A 6 mm thin-walled tube carries the tail of a small helicopter drone. This part holds the tube's front end between the chassis plates, and also carries a circuit board.

Datum: the tube's axis at the line of the chassis screws; x aft, z up, y to the right.

- Plates: inner faces y ±16.5, with screw holes at x 0, z ±4.3.
- Tube: starts at x -4 and runs aft.
- Board: holes on 20 x 20, centred at x 16, underside at z 8.5.
- The tube must slide and turn freely until the body shells have placed the tail. It is then fixed from the right, through an access hole at x 7.5, z -5.4.
- The tail fan pushes sideways with up to 0.7 N, 165 mm aft.
- 120 a year. The tail comes off for repair.

The fan's push makes only 0.7 × 165 = 116 N mm here, so PA12 is strong enough. Printing joins clamp, cross bars and board posts in one light piece, with the tube's bore upright so that it comes out round.

The collar is 14 mm long and 8.6 mm across. Its front is closed and bored 6.3, so a printed bore cannot bind on the tube. Only the last 5 mm grips: it is printed with a bore of 5.8 and reamed to 6.1 mm before assembly, slit below by 0.8 mm, and cut free of the rest so that the jaws can close. One 1.7 mm screw crosses the slit at the access hole. A grip printed to size could bind: printed PA12 varies by some 0.2 mm, so a bore of 6.06 may come out at 5.86, which is 0.14 mm too small for the tube. It may also come out at 6.26, and the slit would then have to close by π × 0.26 = 0.82 mm, more than its 0.8. A bore of 5.8 prints at 6.0 at most, so the reamer always cuts; the slit then needs to close by only 0.3 of its 0.8 mm to take up the 0.1 mm of play. Until the screw is tightened, the tube can slide and turn.

Two 4 × 4 mm bars span the plates and take the chassis screws in their ends. From the upper bar, two arms 1.2 mm wide carry four posts for the board.

The model, in CadQuery:

```python
"""Spar clamp. From the spar's axis: a slit collar between the frames, with a shelf for the power board."""

import cadquery as cq

TAP_PILOT = 1.35
TAP_CLEAR = 2
TAP_BOSS = 4.2
TAP_DEPTH = 5.8
FRAME_IN = 16.5
BAR = 4  # the printed cross bars
SPAR = (6, 0.3)
SPAR_Z = 64
SPAR_FROM = 46
STACK_HOLES = 20
POWER_X, POWER_Z, REAR_DECK_X, REAR_DECK_ZS, CLAMP_SCREW = 66, 72.5, 50, (59.7, 68.3), (57.5, 58.6)


def side_holes(centres, d, depth, half=FRAME_IN):
    """Blind holes into both ends of a cross member, for the side frames' screws."""
    holes = cq.Workplane("XZ", origin=(0, half, 0)).pushPoints(centres).circle(d / 2).extrude(depth)
    return holes.mirror("XZ", union=True)


bars, middle, top = [z - SPAR_Z for z in REAR_DECK_ZS], POWER_X - REAR_DECK_X, POWER_Z - SPAR_Z
x, z = CLAMP_SCREW[0] - REAR_DECK_X, CLAMP_SCREW[1] - SPAR_Z
collar = cq.Workplane("YZ", origin=(SPAR_FROM - REAR_DECK_X, 0, 0))
stack = cq.Workplane("XY", origin=(middle, 0, top)).rarray(STACK_HOLES, STACK_HOLES, 2, 2)

clamp = (
    cq.Workplane("XY")
    .pushPoints([(0, 0, h) for h in bars])
    .box(BAR, 2 * FRAME_IN, BAR)
    .union(collar.circle(SPAR[0] / 2 + 1.3).extrude(x + 2.5 - SPAR_FROM + REAR_DECK_X))
    .union(cq.Workplane("XY").box(5, 8.2, 5).translate((x, -1.7, z + 0.3)))
    .union(
        cq.Workplane("XY")
        .pushPoints([((middle + STACK_HOLES / 2) / 2, s * STACK_HOLES / 2, bars[1]) for s in (1, -1)])
        .box(middle + STACK_HOLES / 2, 1.2, BAR)
    )
    .union(stack.circle(TAP_BOSS / 2 - 0.2).extrude(bars[1] - BAR / 2 - top))
)

clamp = (
    clamp.cut(stack.circle(TAP_PILOT / 2).extrude(-2 * top))
    # the grip's bore is printed small and reamed to 6.1
    .cut(cq.Workplane("YZ").circle(SPAR[0] / 2 - 0.1).extrude(20, both=True))
    # wider where the collar is closed
    .cut(collar.circle(SPAR[0] / 2 + 0.15).extrude(CLAMP_SCREW[0] - SPAR_FROM - 2.9))
    # slit, and the cut that frees the jaws
    .cut(cq.Workplane("XY").box(6, 0.8, 10).translate((x, 0, -5)))
    .cut(cq.Workplane("XY").box(0.8, 10, 10).translate((x - 2.9, 0, -5)))
    .cut(cq.Workplane("XZ").center(x, z).circle(TAP_CLEAR / 2).extrude(-3))
    .cut(cq.Workplane("XZ").center(x, z).circle(TAP_PILOT / 2).extrude(6))
    .cut(side_holes([(0, h) for h in bars], TAP_PILOT, TAP_DEPTH))
)

result = clamp
```
